- Bumper and add-on carrier for the nose of a small classroom robot car. It shields most of the 30 mm gap under the car's upper deck.
- Datum: centre of the deck's top face, x toward the tail, z up.
- The deck is a disc of 42.5 mm radius, 1.6 mm thick. It offers two M4 clearance holes at x = -37.2, y = ±4, with pan-head screws from above.
- Two lamps lie on the deck from x = -34.5 rearward, each between 18.3 and 27.5 mm from the centre line.
- A second deck, of the same radius, has its top at z = -31.6.
- A side plate stands on each flank. Its nearest edge runs from x = -34.2, y = ±34.7, z = -8.2 down to x = -38.9, y = ±25.5, z = -34.4; keep clear of it.
- The car turns about x = 9, y = 0; stay within 70 mm of that point.
- Load: 30 N rearward, at the lowest edge in the worst case.
- Children's add-ons bolt to its face with M4 screws 8 mm apart; give at least two pairs of holes.
- Indoor use, much handled. 3,000 a year.

A push at the bottom edge acts about 31 mm below the deck, so the fixing has to carry 930 N·mm. I use 1.5 mm aluminium 5052, cut by laser and bent, which needs no special tool at this volume. Even if the whole moment reaches the two screw holes, the 28 mm of metal left there sees 86 MPa, and the alloy yields at about 160.

The top tab starts as wide as the face, 50.4 mm, for a stiff bend, then tapers to 22.6 mm. At full width it would run into the lamps. The face leans out 6° toward the floor, narrows downward and stops 1.1 mm above the level of the lower deck. Two wings folded back by 57° turn the side edges away from whatever the car hits. They end about 1.3 mm short of the side plates.

Three pairs of holes take the add-ons. All holes are cut at 4.5 mm, because powder coating brings them down to about 4.3. One inside bend radius, 1.6 mm, serves every fold.

CAD program (FreeCAD, mm):

```python
"""Front plate."""

import math
import FreeCAD as App
import Part
from FreeCAD import Vector

BRICK_PITCH = 8  # toy brick grid
PAIR = (-BRICK_PITCH / 2, BRICK_PITCH / 2)
FRONT_PAIR_X = -37.2
SHEET_T, BEND_R = 1.52, 1.6
ARMOUR_HOLE = 4.5  # 4.3 after the powder
FRONT_X, FRONT_LEAN = -46.4, 6  # where the face meets the top tab; the face leans out toward the floor
FRONT_HALF, FRONT_DEPTH, FRONT_FOOT_HALF, FRONT_FOOT_R = 25.2, 32, 18, 3
FRONT_TAB_X, FRONT_TAB_HALF = -30.2, 11.3
FRONT_UPPER_PAIR, FRONT_LOWER_PAIR = (12.6, -8.8), (0, -24.3)
WING_ROOT, WING_ANGLE = ((24.8, -3.6), (22.2, -17)), 57
WING_TIPS = [(11.3, 11.5, 4), (-1.6, 13.8, 3)]  # along the bend, out from it, corner radius


def outline(corners):
    """A polygon of (x, y) and (x, y, corner radius)."""
    points = [Vector(corner[0], corner[1], 0) for corner in corners]
    starts, ends, arcs = [], [], []
    for i, corner in enumerate(corners):
        point = points[i]
        if len(corner) == 3:
            radius = corner[2]
            back = (points[i - 1] - point).normalize()
            ahead = (points[(i + 1) % len(points)] - point).normalize()
            half_angle = back.getAngle(ahead) / 2
            reach = radius / math.tan(half_angle)
            middle = point + (back + ahead).normalize() * (radius / math.sin(half_angle) - radius)
            starts.append(point + back * reach)
            ends.append(point + ahead * reach)
            arcs.append(Part.Arc(starts[-1], middle, ends[-1]).toShape())
        else:
            starts.append(point)
            ends.append(point)
            arcs.append(None)
    edges = []
    for i, arc in enumerate(arcs):
        edges.append(Part.LineSegment(ends[i - 1], starts[i]).toShape())
        if arc:
            edges.append(arc)
    return Part.Face(Part.Wire(edges))


def flat_sheet(corners, holes):
    """A flat piece of sheet on XY, with its armour holes."""
    piece = outline(corners).extrude(Vector(0, 0, SHEET_T))
    for x, y in holes:
        piece = piece.cut(Part.makeCylinder(ARMOUR_HOLE / 2, SHEET_T, Vector(x, y, 0)))
    return piece


def setback(angle):
    return (BEND_R + SHEET_T) * math.tan(math.radians(angle / 2))


def make_flange(root, angle, tips, holes):
    """The bend along the root and the flat piece beyond it, in the frame of the plate."""
    (start_x, start_y), (end_x, end_y) = root
    length = math.dist(*root)
    pivot, along = Vector(0, 0, BEND_R + SHEET_T), Vector(1, 0, 0)
    section = Part.Face(Part.makePolygon([
        Vector(0, 0, 0), Vector(length, 0, 0), Vector(length, 0, SHEET_T), Vector(0, 0, SHEET_T), Vector(0, 0, 0)]))
    bend = section.revolve(pivot, along, angle)
    leaf = flat_sheet([(0, 0), (length, 0), *tips], holes).rotated(pivot, along, angle)
    turn = math.degrees(math.atan2(end_y - start_y, end_x - start_x))
    place = App.Placement(Vector(start_x, start_y, 0), App.Rotation(Vector(0, 0, 1), turn))
    return [piece.transformed(place.toMatrix()) for piece in (bend, leaf)]


lean, angle = math.radians(FRONT_LEAN), 90 - FRONT_LEAN
top, start = -setback(angle), FRONT_X + setback(angle)
(upper_x, upper_y), (lower_x, lower_y) = WING_ROOT
half = [(FRONT_HALF, top), *WING_ROOT, (FRONT_FOOT_HALF, -FRONT_DEPTH, FRONT_FOOT_R)]
pairs = [(side * FRONT_UPPER_PAIR[0], FRONT_UPPER_PAIR[1]) for side in (-1, 1)] + [FRONT_LOWER_PAIR]

plate = flat_sheet(half + [(-x, *rest) for x, *rest in half[::-1]],
                   [(x + step, y) for x, y in pairs for step in PAIR])
right_wing = make_flange(WING_ROOT, WING_ANGLE, WING_TIPS, [])
left_wing = make_flange(((-lower_x, lower_y), (-upper_x, upper_y)), WING_ANGLE,
                        [(math.dist(*WING_ROOT) - u, v, r) for u, v, r in WING_TIPS[::-1]], [])
tab = make_flange(((-FRONT_HALF, top), (FRONT_HALF, top)), angle,
                  [(FRONT_HALF + side * FRONT_TAB_HALF, FRONT_TAB_X - start, 2) for side in (1, -1)],
                  [(FRONT_HALF + y, FRONT_PAIR_X - start) for y in PAIR])

sheet = plate.multiFuse(right_wing + left_wing + tab).removeSplitter()

front = App.Placement(
    Vector(FRONT_X, 0, SHEET_T),
    App.Rotation(Vector(0, 1, 0), Vector(math.sin(lean), 0, math.cos(lean)),
                 Vector(math.cos(lean), 0, -math.sin(lean)), "ZXY"))

result = sheet.transformed(front.toMatrix())
Part.show(result)
```
